To take a starter's pinion out of mesh, a steel fork pulls rearward on this ring with up to 150 N while the ring may still be spinning. The fork's two shoes are 30 mm apart, with R1 edges, and touch its front face. The ring sits on a 20 mm sleeve, along which it must slide freely. A sheet cup 29 mm across presses on its front with 46 N. From behind, a second cup carries it near the bore and on a rim from 29.5 to 31.5 mm across. There is no reliable grease at the shoes, and the air is dusty and reaches 110 °C. Yearly quantity: 100,000.

Steel shoes rubbing on a spinning ring without grease call for a different material, so this is PA6-GF30, injection moulded in a plain two-part mould.

At 36 mm across, it reaches 3 mm past the shoes' inner edges on each side. Their flat contact starts at 32 mm, only just outside the supporting rim at 31.5. The load overhangs that rim by less than 1 mm, so the nylon hardly bends, and 1.6 mm of thickness is enough.

The 20.25 mm bore leaves 0.125 mm a side on the sleeve. The front's outer edge has a shallow bevel, 1.3 by 0.4 mm.

The model, in FreeCAD:

```python
"""Shift ring."""

import FreeCAD as App
import Part
from FreeCAD import Vector

SLEEVE_D = 20
RING_D, RING_T, RING_BEVEL_W, RING_BEVEL_H = 36, 1.6, 1.3, 0.4
COLLAR_HOLE = SLEEVE_D + 0.25

profile = Part.makePolygon([
    Vector(COLLAR_HOLE / 2, 0, 0),
    Vector(RING_D / 2, 0, 0),
    Vector(RING_D / 2, 0, RING_T - RING_BEVEL_H),
    Vector(RING_D / 2 - RING_BEVEL_W, 0, RING_T),
    Vector(COLLAR_HOLE / 2, 0, RING_T),
    Vector(COLLAR_HOLE / 2, 0, 0),
])
shift_ring = Part.Face(profile).revolve(Vector(0, 0, 0), Vector(0, 0, 1), 360)

result = shift_ring
Part.show(result)
```
